In a flat two-axis stage, this carrier rides on the X guides and carries the Y guides. One a year. Datum: stage centre and underside.

- Room: heights 2 to 14, between moving plates.
- X carriages, 16 × 12 mm, at (20, -34) and (20, 43.5), facing up at height 8; rails reach height 5.6.
- Y carriages, 19 × 12 mm, at (±26, 0), facing down at height 8; rails hang to 10.4.
- Each carriage has two M2 threads 8 mm apart across its rail, 1.5 mm deep.
- X screw: y = -45.5, height 5.7; its upright barrel nut, 4.97 mm across and 7 high, sits at x = 20.
- Y screw: x = -12, height 9.8, in flanged bearings, 6 mm outside, whose flanges seat at y = -38 and 42.
- Y motor, 6 × 26 mm, parallel to it at x = -4.8, front face at y = 42.
- A cable duct, 8.6 × 3.8 mm, passes at x = 7.2 and sweeps ±34 mm about y = 4.75.
- Y nut, 5.97 mm across, hangs from the plate above down to height 7.1 and runs along the Y screw from y = -32 to 36.
- Two gears, 7.8 mm outside, join Y motor and Y screw behind y = 42.
- X home switch, on the plate below: this part's left face, x = -18.5, presses its leaf at y = -14, heights 3.3 to 5.4.
- Y home switch, 6 × 8.2 mm, sits on this part at (-4.3, -26.8), height 8, under two M1.6 screws; the Y nut presses its leaf.
- The leads of Y motor, Y switch and a small heater come up through a 4 mm hole at (-1, -20).
- Load: 8.5 kg above, 40 N from either screw.

Both carriage pairs meet this part at height 8, one facing up and one down. So it needs no full plate between the guides: it lies over the X carriages as 2 mm wings, thickened to 2.7 under the screws, and passes under the Y carriages as 5 mm pads.

The duct's slot, 9.2 × 73 mm, nearly cuts the block in two. Ribs up to height 13.6 tie the halves past its ends and stay 0.4 mm below the plate above.

Bearing seats are 5.99 mm for a light press. The motor lies in a 24 mm long bore, slit and closed by two M1.6 screws, which also leads its heat away. The nut's slot is 5.0 mm along the screw and 5.6 across, so the nut takes thrust but cannot bend the screw. Carriage holes are 2.4 mm for M2, so one guide of each pair can float while the other sits against a shoulder.

7075 suits the thin sections. It is milled from below, then from above in soft jaws; the round seats are reamed in a jig.

CAD program (FreeCAD, mm):

```python
"""Motor block. The middle layer of the stage: it hangs from the X carriages, bears the Y carriages and buries the Y motor."""

import FreeCAD as App
import Part
from FreeCAD import Vector

UP = Vector(0, 0, 1)
DOWN = Vector(0, 0, -1)
RIGHT = Vector(1, 0, 0)
FRONT = Vector(0, -1, 0)
BACK = Vector(0, 1, 0)
CLEAR = {1.6: 1.8, 2: 2.2, 2.5: 2.7, 3: 3.4, 4: 4.5}
LEAD_IN = 0.4
FINE_LEAD_IN = 0.3
WIDTH = 99
TRAVEL_Y = 68
CHASSIS_T = 2
RAIL_W = 5
GUIDE_H = 6
CARRIAGE_W = 12
CARRIAGE_HOLES = (-4, 4)
CARRIAGE_GRIP = 2.7
FLOAT_HOLE = 2.4
HEAD_POCKET = 4.3
SHOULDER_SIZE = (1.5, 1)
Y_CARRIAGE_L = 19
X_RAIL_X = 20
X_RAIL_Y = (-34, 43.5)
Y_RAIL_X = (-26, 26)
SEAT_Z, WING_Z, BLOCK_BOTTOM, BLOCK_STEP, BLOCK_TOP = CHASSIS_T + GUIDE_H, 10, 3, 6, 13.6
LEAD_D = 3
BEARING_D = 6
BEARING_WALL = 2.5
BEARING_SEAT = BEARING_D - 0.01  # N7
X_SCREW_Y, X_SCREW_Z, X_NUT_D, X_FORK_L = -45.5, 5.7, 5, 10
Y_SCREW_X, Y_SCREW_Y, Y_SCREW_Z, Y_SPAN = -12, 2, 9.8, TRAVEL_Y + 7
Y_NUT_D = 6
NUT_FLOAT = 0.6
STEPPER_D = 6
SPUR_MODULE = 0.3
SPUR_TEETH = 24
Y_MOTOR_X = Y_SCREW_X + SPUR_MODULE * SPUR_TEETH
SLIT, SLIT_SAW = 0.6, 20
Y_SLIT_Z, Y_EAR_Z, Y_CLAMP_AT = 10.1, 12.2, [(0.7, 21), (0.7, 26)]
Y_SLIT_PATH = [(7.2, 10), (7.2, 25)]
HARNESS_AT = (7.2, sum(X_RAIL_Y) / 2)
HARNESS_SLOT = 9.2
SWITCH_HOLES = [(-2, -1), (2, -1)]
SWITCH_REACH = 5.5
SWITCH_PRESS, BLOCK_LEFT = 0.8, -18.5  # how far each leaf is pressed at the end of travel; the face that presses the X switch
Y_SWITCH_AT = (Y_SCREW_X + Y_NUT_D / 2 - SWITCH_PRESS + SWITCH_REACH, -26.8)
Y_LEAD_HOLE = (-1, -20)
LEAD_HOLE_D = 4


def on(points, z):
    return [(x, y, z) for x, y in points]


def block(x, y, z, r=0):
    """A box between the pairs x, y and z, its upright edges rounded."""
    box = Part.makeBox(x[1] - x[0], y[1] - y[0], z[1] - z[0], Vector(x[0], y[0], z[0]))
    if r:
        box = box.makeFillet(r, [e for e in box.Edges if e.BoundBox.ZLength > 0.1])
    return box


def around(size, middle=0):
    return middle - size / 2, middle + size / 2


def bore(points, way, d, depth):
    return [Part.makeCylinder(d / 2, depth, Vector(*p), way) for p in points]


def lead_in(points, way, d, size=LEAD_IN):
    return [Part.makeCone(d / 2 + size, d / 2 - size, 2 * size, Vector(*p), way) for p in points]


def seat(points, way, d, depth, size=LEAD_IN):
    """A bore with a lead-in."""
    return bore(points, way, d, depth) + lead_in(points, way, d, size)


def oblong(path, d, z):
    """A round-ended bar along path, between the pair z."""
    a, b = [Vector(x, y, z[0]) for x, y in path]
    end = (b - a).normalize() * (d / 2)
    out = Vector(-end.y, end.x, 0)
    outline = Part.Wire([
        Part.LineSegment(a - out, b - out).toShape(),
        Part.Arc(b - out, b + end, b + out).toShape(),
        Part.LineSegment(b + out, a + out).toShape(),
        Part.Arc(a + out, a - end, a - out).toShape(),
    ])
    return Part.Face(outline).extrude(Vector(0, 0, z[1] - z[0]))


Y_WALLS = [Y_SCREW_Y - Y_SPAN / 2 - BEARING_WALL, Y_SCREW_Y + Y_SPAN / 2]
Y_SWITCH_PLACE = App.Placement(Vector(*Y_SWITCH_AT, SEAT_Z), App.Rotation(Vector(0, 0, 1), 90))


def switch_holes(place):
    return [place.multVec(Vector(x, y, 0)) for x, y in SWITCH_HOLES]


def slit(path, z):
    """The cut of a slitting saw whose centre runs along path."""
    return oblong(path, SLIT_SAW, (z, z + SLIT))


WING_SCREWS = [(X_RAIL_X, y + dy, SEAT_Z + CARRIAGE_GRIP) for y in X_RAIL_Y for dy in CARRIAGE_HOLES]
SEAT_SCREWS = [(x + dx, 0, SEAT_Z - CARRIAGE_GRIP) for x in Y_RAIL_X for dx in CARRIAGE_HOLES]

front, back, side, reach = Y_WALLS[0], Y_WALLS[1] + BEARING_WALL, 29, Y_RAIL_X[1] + CARRIAGE_W / 2 + 1
fork, tip, pad, master = around(X_FORK_L, X_RAIL_X), X_SCREW_Y - 3.8, around(Y_CARRIAGE_L), Y_RAIL_X[0] + CARRIAGE_W / 2
lane, wings = around(HARNESS_SLOT, HARNESS_AT[0]), [around(CARRIAGE_W, y) for y in X_RAIL_Y]

outline = [(BLOCK_LEFT, front), (fork[0], front), (fork[0], tip), (fork[1], tip), (fork[1], front), (side, front), (side, WIDTH / 2),
           (0, WIDTH / 2), (0, back), (BLOCK_LEFT, back), (BLOCK_LEFT, pad[1]), (-reach, pad[1]), (-reach, pad[0]), (BLOCK_LEFT, pad[0])]
corners = [Vector(*p) for p in on(outline, BLOCK_BOTTOM)]
carrier = Part.Face(Part.makePolygon(corners + corners[:1])).extrude(Vector(0, 0, WING_Z - BLOCK_BOTTOM))
carrier = carrier.fuse([
    block((side, reach), pad, (BLOCK_BOTTOM, SEAT_Z)),
    block((lane[1], side), (front - 3, front), (SEAT_Z, WING_Z)),
]).removeSplitter()

cuts = [
    block((-40, lane[0]), (-50, back), (SEAT_Z, WING_Z)),
    block((0, 40), (-24, 34), (SEAT_Z, WING_Z)),
]
for y in ((-50, X_RAIL_Y[0] + 4), (X_RAIL_Y[1] - 4, 50)):  # over the X rails
    cuts.append(block((-40, 40), y, (0, BLOCK_STEP)))
for y in ((-50, wings[0][1]), (wings[1][0] - 0.5, 50)):  # seats of the X carriages; the front one's wall is its shoulder
    cuts.append(block((lane[1] - 1.6, 40), y, (0, SEAT_Z)))
for tool in cuts:
    carrier = carrier.cut(tool)
carrier = carrier.removeSplitter()

adds = []
for y in wings:  # pads under their screws, beside the right Y rail
    adds.append(block((lane[1], Y_RAIL_X[1] - RAIL_W / 2 - 0.5), y, (WING_Z, SEAT_Z + CARRIAGE_GRIP)))
adds.append(block((master, master + SHOULDER_SIZE[0]), pad, (SEAT_Z, SEAT_Z + SHOULDER_SIZE[1])))
adds.append(block(fork, (tip, front - 3), (BLOCK_BOTTOM, SEAT_Z)))
carrier = carrier.fuse(adds).removeSplitter()

cuts = [oblong([(X_RAIL_X, y) for y in around(NUT_FLOAT, X_SCREW_Y)], X_NUT_D, (BLOCK_BOTTOM, WING_Z))]
cuts += bore([(fork[0], X_SCREW_Y, X_SCREW_Z)], RIGHT, LEAD_D + 0.8, X_FORK_L)
cuts.append(block(lane, around(TRAVEL_Y + 5, HARNESS_AT[1]), (0, WING_Z), 1.6))
cuts.append(block(around(6.4, Y_SCREW_X), around(Y_SPAN, Y_SCREW_Y), (Y_SCREW_Z - 3, SEAT_Z), 1.6))  # way of the nut
for tool in cuts:
    carrier = carrier.cut(tool)
carrier = carrier.removeSplitter()

adds = []
for y in Y_WALLS:
    adds.append(block(around(8, Y_SCREW_X), (y, y + BEARING_WALL), (SEAT_Z, BLOCK_TOP)))
ribs = [((Y_SCREW_X, 16), (front, front + BEARING_WALL)), ((-1, 16), (front, front + 5.5)), ((-1, lane[0]), (Y_WALLS[1], back)), ((0, 16), (back, WIDTH / 2))]
for x, y in ribs:  # they carry the left half past the harness slot
    adds.append(block(x, y, (SEAT_Z, BLOCK_TOP)))
adds.append(block((Y_MOTOR_X - 4, Y_MOTOR_X + 3.8), (18, back), (SEAT_Z, BLOCK_TOP)))
adds.append(block((Y_MOTOR_X + 3.8, lane[0]), (18, back), (SEAT_Z, Y_EAR_Z)))
carrier = carrier.fuse(adds).removeSplitter()

cuts = []
for y, way in ((front, BACK), (back, FRONT)):
    cuts += seat([(Y_SCREW_X, y, Y_SCREW_Z)], way, BEARING_SEAT, BEARING_WALL, FINE_LEAD_IN)
cuts.append(block(around(STEPPER_D + 0.4, Y_MOTOR_X), (10, 18), (Y_SCREW_Z - 3.2, SEAT_Z)))  # room for the motor's tail
cuts += seat([(Y_MOTOR_X, back, Y_SCREW_Z)], FRONT, STEPPER_D, back - 18, FINE_LEAD_IN)
cuts += bore(on(Y_CLAMP_AT, BLOCK_BOTTOM), UP, 1.6, Y_EAR_Z)
cuts += bore(on(Y_CLAMP_AT, Y_SLIT_Z), UP, CLEAR[1.6], Y_EAR_Z)
cuts.append(slit(Y_SLIT_PATH, Y_SLIT_Z))
cuts += bore(switch_holes(Y_SWITCH_PLACE), DOWN, 1.6, SEAT_Z)
cuts += bore([(*Y_LEAD_HOLE, 0)], UP, LEAD_HOLE_D, SEAT_Z)
cuts += bore(WING_SCREWS, DOWN, FLOAT_HOLE, CARRIAGE_GRIP)
cuts += bore(SEAT_SCREWS, UP, FLOAT_HOLE, CARRIAGE_GRIP)
cuts += bore(SEAT_SCREWS, DOWN, HEAD_POCKET, SEAT_Z)
for tool in cuts:
    carrier = carrier.cut(tool)

result = carrier.removeSplitter()
Part.show(result)
```
